The operator fills a drone's HDPE spray tank through this neck, which is welded into a 166 mm hole in the tank's 3 mm top wall. Measured down from its rim, the tank's surface is at 51 mm; a screw cap with a 176 mm thread of 4 mm pitch engages between 9.5 and 27.5 mm and presses a flat gasket, 160 mm inside and 177 mm outside, on to the rim; and a basket strainer 148 mm across hangs inside by a rim 159 mm across and 2 mm thick, which must not touch the gasket. It meets crop chemicals and is opened at every refill, and 150 are needed a year.

It has to weld to the tank, so it is HDPE too. At 150 a year, a ring with a coarse thread is turned rather than moulded.

The bore is 160 mm, which passes the strainer's rim. A ledge narrows it to 150 mm from 2.2 to 6 mm below the neck's rim, so the strainer hangs there with its top 0.2 mm under the gasket's land. That land is 5.25 mm wide, from the bore to the thread's root at 170.5 mm.

The thread runs down to 32 mm, past the cap's lowest turn, so the gasket stops the cap and not the thread's end. Below it the neck stays at root diameter, then widens to a 176 mm flange, 6 mm high, that gives the weld its face on the tank. A 165.8 mm spigot, 3 mm long, centres the neck in the hole while it is welded.

The part in build123d (millimetres):

```python
"""Filler neck. Its origin is on its rim."""

from build123d import *

LEAD_IN = 0.5
COLUMN_TOP = -155
TANK_WALL = 3
NECK_D = 176
NECK_TOP = -104
NECK_BORE = 160
NECK_HOLE = 166
NECK_THREAD = 32
NECK_ROOT = 170.5
NECK_LEDGE = (150, 2.2, 6)


def outline(points, plane=Plane.XY):
    return plane * Face(Wire.make_polygon(points))


def half_section(points):
    """A lathe section (radius, height) about Z."""
    return outline(points, Plane.XZ)


NECK_H = NECK_TOP - COLUMN_TOP
NECK_FOOT = 6

r, bore, root, spigot, end, (ledge, top, under) = NECK_D / 2, NECK_BORE / 2, NECK_ROOT / 2, NECK_HOLE / 2 - 0.1, -NECK_H - TANK_WALL, NECK_LEDGE
with BuildPart() as neck:
    revolve(half_section([(bore, 0), (root, 0), (r, root - r), (r, -NECK_THREAD), (root, -NECK_THREAD), (root, NECK_FOOT - NECK_H), (r, NECK_FOOT - NECK_H), (r, -NECK_H),
                          (spigot, -NECK_H), (spigot, end + LEAD_IN), (spigot - LEAD_IN, end), (bore, end), (bore, -under), (ledge / 2, -under), (ledge / 2, -top), (bore, -top)]), Axis.Z)

result = neck.part
```
